Solder wire reaches the iron through a 4 mm PTFE tube and then a steel needle. Your part joins the two and lets us set the needle's distance from the tip.

Datum: the end nearest the tip, z away from it along the wire. The needle is 2.1 mm outside, 1.6 inside and 30 long, with its last 8 mm held in your part. It gets changed when it clogs, and must come out by the tail, as its mouth stands only 6 mm from the iron's tip. The tube arrives from the other end and must withstand the wire's push of up to 19 N. A block with a 7 mm bore grips the part from z 14.6 to 24.6 with a set screw; it must slide and turn there for adjustment.

Wire is 0.6 to 1.2 mm. Hot flux spits at it. We fit one to each of 300 machines a year.

Everything here lies on one axis, so it is a turned pin, 30 mm long, drilled from both ends. I choose 303 stainless for the flux, and because it cuts cleanly in small threads.

The outside is 6.96 mm, a close sliding fit in the 7 mm bore. A 2.2 mm bore runs right through. It takes the 2.1 mm needle, lets it out by the tail once the tube is unscrewed, and brings the wire to it from the tube. It can't also guide the wire into it: a needle's square end would leave a step of 0.3 mm all round, where a wire that lies against the bore can catch. So each needle is countersunk at 60° in its rear end, out to a thin edge at 2.1 mm, before it is fitted. Its screw presses it against the far wall, which leaves a gap of 0.1 mm on the screw's side. The wire's end is therefore nipped to a point before it is threaded: the point then lies at least 0.3 mm off the bore and passes the edge.

The tail has an M4 thread, 7 mm deep. The soft tube screws straight into it, and the thread takes the 19 N without a fitting.

An M3 cross thread at z 6 clamps the needle within its 8 mm of seat. The wall there is 2.4 mm, nearly five turns of thread. A hole that ran on through the far wall would leave nothing to back the needle opposite the screw, which could then squeeze its 0.25 mm wall in on the wire. So this one is drilled and tapped from one side only, 3.5 mm deep: the tap's lead of two turns, 1 mm, runs out in the bore, and the far wall stays whole. Its set screw is tightened only until the needle holds, as so thin a wall can still be dented. It stays outside the block's grip, so a clogged needle can be changed without losing the holder's position. The nose tapers to 4 mm.

The model, in CadQuery:

```python
"""Needle holder. A set screw holds the needle in its nose; the feed tube is screwed into its tail."""

import math
import cadquery as cq

PITCH = {2.5: 0.45, 3: 0.5, 4: 0.7, 5: 0.8, 6: 1, 8: 1.25}
HOLDER_D = 7
HOLDER_PLAY = 0.04
HOLDER_L = 30
HOLDER_NOSE = (2, 4)
NEEDLE_SEAT = 2.2  # too wide to guide the wire into the needle, whose rear end is countersunk for that before it is fitted
NEEDLE_SET_Z = 6
NEEDLE_SET_DEPTH = 3.5  # from one side only; the far wall backs the needle
TUBE_D, TUBE_THREAD = 4, 7  # the PTFE tube is screwed into an M4 thread, which takes the wire's thrust


def turned(*profile):
    """Revolves (radius, z) corners about Z."""
    return cq.Workplane("XZ").polyline(profile).close().revolve(360, (0, 0), (0, 1))


def tap_drill(z, size, depth):
    """The tap drill's hole down from z, running on beyond a blind thread of that depth."""
    core, deeper = round(size - PITCH[size], 2), depth + 2 * PITCH[size]
    point = core / 2 / math.tan(math.radians(140 / 2))
    return turned((0, z), (core / 2, z), (core / 2, z - deeper), (0, z - deeper - point))


r = (HOLDER_D - HOLDER_PLAY) / 2
part = (
    turned((0, 0), (HOLDER_NOSE[0], 0), (r, HOLDER_NOSE[1]), (r, HOLDER_L - 0.4), (r - 0.4, HOLDER_L), (0, HOLDER_L))
    .faces(">Z").workplane().hole(NEEDLE_SEAT)
    .faces(">Z").workplane().hole(TUBE_D, TUBE_THREAD)
    .cut(tap_drill(HOLDER_L, TUBE_D, TUBE_THREAD))
)
set_screw = cq.Workplane("XZ", origin=(0, -r, NEEDLE_SET_Z)).circle(3 / 2).extrude(-NEEDLE_SET_DEPTH)

result = part.cut(set_screw)
```
